The controllers of an electric mower sit on a cooling plate. A fan in the plate blows down, and its air has to leave through two heat sinks under the plate. Design the part that makes it do so.

Taken from the fan's centre on the plate's underside, z up:
- The fan's opening is 115.6 mm across and delivers up to 185 m³/h.
- The sinks are 138 long (x), 150 wide (y) and 38 deep, with centres at x = ±131. Their fins run along x, and their lower edges along x are rounded by 3 mm.
- Each sink has an M4 thread in the middle of each side that runs along x (y = ±75), at z = -19.
- The frame's opening ends at x = ±206, and a wall stands at y = 86.

The air is damp and may carry some dust. There is no load but the part's own weight and the machine's shaking. 150 a year.

Air takes the easy way, so the space under the fan must be closed everywhere but at the fins. A plain U does this: a floor under both sinks and a side along each. The plate closes the top, and the two open ends let the air out after the fins.

It is cut and folded from 1.9 mm aluminium 5052, which needs no paint in damp air. The inside is 400 × 150 × 38 mm, the size of the two sinks with the gap between them, so little air slips past. The 2.5 mm bend radius fits inside the sinks' 3 mm rounding, and floor and sides can lie flat against them. The sides end 0.5 mm short of the plate, so the duct seats on the sinks.

Four 4.5 mm holes take M4 screws into the sinks' sides. The duct then comes off without disturbing the sinks.

The part in OpenSCAD (millimetres):

```openscad
// Air duct. Hangs under the heat plate, z = 0, and leads the fan's air through the fins of both sinks and out at its two open ends.

$fn = 96;

T2 = 1.9;
BEND_R = 2.5;
CLEAR_4 = 4.5;
SIDES = [-1, 1];
SINK = [138, 150, 38];
SINK_X = 131;

x = SINK_X + SINK[0] / 2;
y = SINK[1] / 2;
low = -SINK[2];
top = -0.5;
corner_r = 4;
eps = 0.1;

// A flat shape from bottom to top, with its two lower corners rounded.
module trough(half_width, bottom, top, r) {
    hull() {
        for (s = SIDES)
            translate([s * (half_width - r), bottom + r])
                circle(r);
        translate([-half_width, top - 1])
            square([2 * half_width, 1]);
    }
}

// Bent sheet, seen along the duct.
module folded() {
    difference() {
        trough(y + T2, low - T2, top + eps, BEND_R + T2);
        trough(y, low, top + 2 * eps, BEND_R);
    }
}

// Side view, with rounded upper corners and the screw holes.
module outline() {
    difference() {
        hull() {
            for (s = SIDES)
                translate([s * (x - corner_r), top - corner_r])
                    circle(corner_r);
            translate([-x, low - T2 - eps])
                square([2 * x, 1]);
        }
        for (s = SIDES)
            translate([s * SINK_X, low / 2])
                circle(d = CLEAR_4);
    }
}

intersection() {
    rotate([90, 0, 90])
        linear_extrude(2 * (x + eps), center = true)
            folded();
    rotate([90, 0, 0])
        linear_extrude(2 * (y + T2 + eps), center = true)
            outline();
}
```
